Braces on our cargo drone are tubes 30 mm in diameter, pinned at both ends. This part is the end that sets their length. Take the pin's centre as datum.

It takes a flat tongue 10 mm thick, which reaches up to 19 mm from the datum toward the brace. The pin is a shoulder screw, 8 mm in diameter with a 25 mm shoulder, whose nut seats on that shoulder. On the other side is the tube's insert, threaded M16 x 1.5 for 36 mm, with its face nominally 49 mm from the datum. A jam nut 8 mm thick bears on that face.

The length must adjust from -3 to +6 mm, with the pin out. The force is 11.4 kN, push or pull, at proof load. It works outdoors and vibrates. Yearly need: 640.

The insert's thread and the round tube suggest a turned part, so it starts as 30 mm bar in 7075. The lathe makes nose and shank; the mill adds slot and flats.

The slot is 10.8 mm wide, for easy entry over a 10 mm tongue, and 25 mm deep from the pin, 6 mm more than the tongue reaches. Flats at 24.5 mm keep the cheeks 0.5 mm inside the screw's shoulder, so the nut can't squeeze them. Each cheek is 6.85 mm thick and bears 5,700/(8 x 6.85) = 104 MPa.

The shank starts 35 mm from the pin and ends at 80 mm. At nominal length 31 mm of thread is engaged, and at +6 mm still 25 mm. At -3 mm the jam nut just reaches the thread's start. Half a turn changes the length by 0.75 mm, which is the step when the fork is pinned again.

CAD program (build123d, mm):

```python
"""Rod clevis."""

from functools import cache
from build123d import *

TONGUE_R = 12
PIN_HOLE = 8.2
BRACE_D = 30
CLEVIS_THROAT, CLEVIS_NECK, CLEVIS_FLATS, CLEVIS_SLOT = 25, 35, 24.5, 10.8
SPIGOT_L = 45
ROD_D = 16
CENTRED_UP = (Align.CENTER, Align.CENTER, Align.MIN)
Y = Vector(0, 1, 0)


def seat(point, way):
    """The place of a screw or nut that bears on point and stands out along way."""
    return Plane(origin=point, z_dir=way).location


@cache
def fork(shank_d):
    """The pin crosses at the origin, along y; the shank points down."""
    end = -CLEVIS_NECK - SPIGOT_L
    with BuildPart() as clevis:
        with BuildSketch(Plane.XZ):
            body, shank = BRACE_D / 2, shank_d / 2
            Polygon((0, TONGUE_R), (0, end), (shank - 1, end), (shank, end + 1), (shank, -CLEVIS_NECK), (body, -CLEVIS_NECK), (body, TONGUE_R - 3), (body - 3, TONGUE_R), align=None)
        revolve(axis=Axis.Z)
        with Locations((0, 0, -CLEVIS_THROAT)):
            Box(2 * BRACE_D, CLEVIS_SLOT, 2 * BRACE_D, align=CENTRED_UP, mode=Mode.SUBTRACT)
            with GridLocations(0, CLEVIS_FLATS + 10, 1, 2):
                Box(2 * BRACE_D, 10, 2 * BRACE_D, align=CENTRED_UP, mode=Mode.SUBTRACT)
        with Locations(seat((0, 0, 0), Y)):
            Hole(PIN_HOLE / 2)
    return clevis.part


@cache
def make_rod_clevis():
    """The brace's adjustable end: its shank is threaded M16 x 1.5."""
    return fork(ROD_D)


result = make_rod_clevis()
```
